Design the sheet for a servo motor's stator stack, 90 mm long. We need about 5.1 million sheets a year. All radii are from the shaft's axis.

The rotor inside is 56.5 mm across and has ten poles; the field alternates at 250 Hz at rated speed and 500 Hz at most. There are twelve coils, one to a tooth, each in three layers of up to twelve rows at 1.5 mm pitch, over 0.5 mm of slot lining. The winding needle needs a lane of 10 mm between finished coils.

An aluminium housing bored to 116.0 is put on hot and must still grip at 120 °C. A 4 mm dowel comes through it at the bottom, with its tip at radius 55.8. End insulators have 2.1 mm pegs at radius 53, on each tooth's centre line. Peak torque is 29.4 N m.

In a closed ring the finished coils would almost touch, so the sheet has to open. I stamp it in the round as a chain: the yoke is sheared behind each slot up to a 0.4 mm web at radius 57.4, between a 1 mm eye and a notch in the rim. One joint is cut right through. Laid flat, the teeth are 2 x 57.4 x sin 15° = 29.7 mm apart, and coils just under 19 mm wide leave 11 mm.

Silicon steel of 0.35 mm, coated, keeps eddy losses down at these frequencies. Teeth are 8.8 mm wide. The slot is 19 mm deep along the flank, for twelve rows of wire and the lining.

The bore of 58 mm clears the rotor by 0.75. The outside is 116.2: the housing outgrows the steel by 0.13 mm at 120 °C, so 0.07 of grip remains. Peg holes are 2.2 mm, and the dowel's groove is 4.2 wide with its floor at radius 55.5.

The part in build123d (millimetres):

```python
"""Stator lamination. A chain of twelve teeth, stamped in the round. The yoke is sheared behind each slot, up to a thin hinge at the rim; one joint is cut right through.

The stack is opened out flat to be lined and wound, which leaves the needle a lane of 11 between the finished coils.
Then it is rolled shut on a mandrel and tacked by laser in the notch of the open joint."""

import math
from build123d import *

STATOR_PIN = (4, 8)
STATOR_PIN_TIP = 55.8
TEETH, STATOR_D, STATOR_BORE = 12, 116, 58
SHRINK_FIT = 0.2  # the frame goes on at 180 C; it outgrows the stack by 0.0013 a kelvin, so 0.07 is left at 120 C
SHEET = 0.35
TOOTH, SLOT_TOP, SLOT_BOTTOM, SLOT_MOUTH, SLOT_CORNER = 8.8, 31.5, 50.5, 4, 0.7
HINGE_R, HINGE_WEB, HINGE_EYE, HINGE_NOTCH = 57.4, 0.4, 1, 2  # the web that links two teeth, between an eye and a notch in the rim
CUT = 0.02  # the sheared joint from slot to eye has no gap, and is drawn as a hairline
PIN_WAY = (STATOR_PIN[0] + 0.2, STATOR_PIN_TIP - 0.3)  # width and floor of the groove for the frame's dowel
PEG_R, PEG_D = 53, 2.2


def turned_by(point, degrees):
    a = math.radians(degrees)
    return (point[0] * math.cos(a) - point[1] * math.sin(a), point[0] * math.sin(a) + point[1] * math.cos(a))


def lean(length, degrees):
    return length * math.tan(math.radians(degrees))


def outline(corners, plane=Plane.XY):
    """A face from its corners (x, y), or (x, y, radius) where they are rounded."""
    with BuildSketch(plane) as sketch:
        points = [c[:2] for c in corners]
        turn = sum(a[0] * b[1] - a[1] * b[0] for a, b in zip(points, points[1:] + points[:1]))
        Polygon(*(points if turn > 0 else points[::-1]), align=None)
        for x, y, radius in (c for c in corners if len(c) > 2):
            fillet(sketch.vertices().sort_by_distance((x, y, 0))[0], radius)
    return sketch.sketch


SLOT_LIP = STATOR_BORE / 2 + 1
SHOE_TIP = turned_by((SLOT_LIP, -SLOT_MOUTH / 2), 180 / TEETH)
SHOE_ANGLE = math.degrees(math.atan2(SHOE_TIP[1] - TOOTH / 2, SLOT_TOP - SHOE_TIP[0]))
SLOT_APEX = lean(SLOT_BOTTOM, 180 / TEETH)


def slot_corners(inset=0):
    """Half a slot, in the axes of the tooth beside it: the back of the shoe, the flank, and the bottom to near the slot's middle."""
    flank, bottom, off = TOOTH / 2 + inset, SLOT_BOTTOM - inset, turned_by((0, inset), -SHOE_ANGLE)
    return [(SHOE_TIP[0] + off[0], SHOE_TIP[1] + off[1]), (SLOT_TOP + lean(inset, SHOE_ANGLE / 2), flank, SLOT_CORNER - inset), (bottom, flank, SLOT_CORNER - inset), (bottom, SLOT_APEX - 1)]


def slot(mouth):
    """A whole slot, with its middle on the x axis and its mouth reaching in to that radius."""
    lower = [(mouth, -SLOT_MOUTH / 2), *[(*turned_by(c, -180 / TEETH), *c[2:]) for c in slot_corners()[:-1]]]
    return [*lower, (math.hypot(SLOT_BOTTOM, SLOT_APEX), 0), *[(c[0], -c[1], *c[2:]) for c in lower[::-1]]]


SLOT = slot(STATOR_BORE / 2 - 2)
HINGE_EYE_R, HINGE_NOTCH_R = HINGE_R - (HINGE_WEB + HINGE_EYE) / 2, HINGE_R + (HINGE_WEB + HINGE_NOTCH) / 2

with BuildPart() as lamination:
    with BuildSketch():
        Circle((STATOR_D + SHRINK_FIT) / 2)
        Circle(STATOR_BORE / 2, mode=Mode.SUBTRACT)
        with PolarLocations(0, TEETH, 180 / TEETH):
            add(outline(SLOT), mode=Mode.SUBTRACT)
            Rectangle(HINGE_EYE_R, CUT, align=(Align.MIN, Align.CENTER), mode=Mode.SUBTRACT)
        for r, d in ((HINGE_EYE_R, HINGE_EYE), (HINGE_NOTCH_R, HINGE_NOTCH)):
            with PolarLocations(r, TEETH, 180 / TEETH):
                Circle(d / 2, mode=Mode.SUBTRACT)
        with PolarLocations(HINGE_R, 1, 180 / TEETH):
            SlotCenterToCenter(HINGE_WEB + HINGE_EYE, HINGE_EYE, mode=Mode.SUBTRACT)
        with PolarLocations(PEG_R, TEETH):
            Circle(PEG_D / 2, mode=Mode.SUBTRACT)
        with Locations((0, -PIN_WAY[1])):
            RectangleRounded(PIN_WAY[0], 5, 0.3, align=(Align.CENTER, Align.MAX), mode=Mode.SUBTRACT)
    extrude(amount=SHEET)

result = lamination.part
```
